Mount for a worm gear motor that drives a door by belt. Datum: motor shaft axis on top of the horizontal plate that carries the mount; z up, mm. The door's pulley is at x -262.5, and the belt's middle at z 17.5.

The motor stands upright above the belt with its 8 mm shaft pointing down, 43.5 long from its mounting face. That face has a 13 mm boss and M4 threads at (±15, -13) and (±15, 35). The gearbox covers x ±20, y -18 to 40; a 31.5 mm motor can continues to y 106. A slip clutch with its pulley, 29 across, sits on the shaft from 12 below the belt's middle to 22.5 above it.

The belt pulls with up to 270 N toward -x, and the gearbox should not carry that alone. Belt tension must be set from above with the motor fitted, by at least 2.5 mm each way. 3,000 a year.

The belt pulls between the motor's face and the plate, so I support the shaft at both ends: gearbox above, a bush below. That calls for a channel lying on its side, open toward -x for the belt. It is one 3 mm steel blank, laser-cut and folded twice.

Its height is 44 mm. Inside remain 38 mm, less 2 mm for the bush's flange, and the clutch needs 34.5. The shaft ends 0.5 mm above the plate, so it fills the bush, whose seat is reamed to 10 mm.

The upper flange takes roughly 100 N of the pull. At 41 mm of height, the 66 mm wide web sees about 41 MPa.

The motor's screws are driven from below, through 9 mm holes in the base. The base is 98 mm long and reaches past the upper flange at both ends. There it has two slots, 10.5 by 4.5 mm, which give 3 mm of tensioning each way. The rear one is moved to x -22, where a driver passes beside the motor can.

The model, in build123d:

```python
"""Motor mount. A channel with the motor on top and a bush for the shaft's end below. It slides in two slots, open to a driver from above, to tension the belt."""

import math
from build123d import *

SHEET = 2  # only the default thickness in folded(); this mount passes MOUNT_T
HINGE_BUSH_D = 10
MOUNT_T, MOUNT_H, MOUNT_SLOTS = 3, 44, [(0, -30), (-22, 52)]
MOTOR_HOLES = [(x, y) for x in (-35, 13) for y in (-15, 15)]
CUT = Mode.SUBTRACT


def level(z):
    return Plane.XY.offset(z)


def front(y):
    """The upright plane at y, seen from the front: it takes (x, z) and faces -y."""
    return Plane.XZ.offset(-y)


def shape(points, radius=0, grow=0):
    """A polygon as a sketch, grown all round and with round corners."""
    corners = [Vector(p) for p in points]
    if sum(a.cross(b).Z for a, b in zip(corners, corners[1:] + corners[:1])) < 0:
        corners.reverse()
    normals = [(b - a).normalized().cross(Vector(0, 0, 1)) for a, b in zip(corners, corners[1:] + corners[:1])]
    with BuildSketch() as sketch:
        Polygon(*[p + (normals[k - 1] + normals[k]) * (grow / (1 + normals[k - 1].dot(normals[k]))) for k, p in enumerate(corners)], align=None)
        if radius:
            fillet(sketch.vertices(), radius)
    return sketch.sketch


def oblong(width, height, radius=0, *at):
    with BuildSketch() as sketch:
        with Locations(*(at or [(0, 0)])):
            RectangleRounded(width, height, radius) if radius else Rectangle(width, height)
    return sketch.sketch


def discs(diameter, *at):
    with BuildSketch() as sketch:
        with Locations(*(at or [(0, 0)])):
            Circle(diameter / 2)
    return sketch.sketch


def pad(plane, sketch, depth, mode=Mode.ADD, **more):
    """Extrudes a sketch from a plane, in the piece that is being built."""
    return extrude(plane * sketch, amount=depth, mode=mode, **more)


def folded(points, thickness=SHEET):
    """The section of a bent sheet, from its middle line; the inner radius is one thickness."""
    line = [Vector(p) for p in points]
    ways = [(b - a).normalized() for a, b in zip(line, line[1:])]
    normals = [Vector(0, 0, 1).cross(w) for w in [ways[0], *ways, ways[-1]]]
    mitres = [(a + b) * (thickness / 2 / (1 + a.dot(b))) for a, b in zip(normals, normals[1:])]
    with BuildSketch() as section:
        add(shape([p + m for p, m in zip(line, mitres)] + [p - m for p, m in zip(line, mitres)][::-1]))
        for k in range(1, len(line) - 1):
            inward = mitres[k] * math.copysign(1, ways[k - 1].cross(ways[k]).Z)
            fillet(section.vertices().sort_by_distance(line[k] + inward)[0], thickness)
            fillet(section.vertices().sort_by_distance(line[k] - inward)[0], 2 * thickness)
    return section.sketch


low, high, holes = MOUNT_T / 2, MOUNT_H - MOUNT_T / 2, [(y, -x) for x, y in MOTOR_HOLES]
with BuildPart() as mount:
    pad(front(44), folded([(-21, low), (29, low), (29, high), (-21, high)], MOUNT_T), 66)
    pad(Plane.XY, oblong(48, 98, 4, (-8, 11)), MOUNT_T)
    pad(level(MOUNT_H), discs(14) + discs(4.5, *holes), -MOUNT_T, CUT)
    with BuildSketch():
        add(discs(HINGE_BUSH_D) + discs(9, *holes))
        with Locations(*MOUNT_SLOTS):
            SlotOverall(10.5, 4.5)
    extrude(amount=MOUNT_T, mode=CUT)

result = mount.part
```
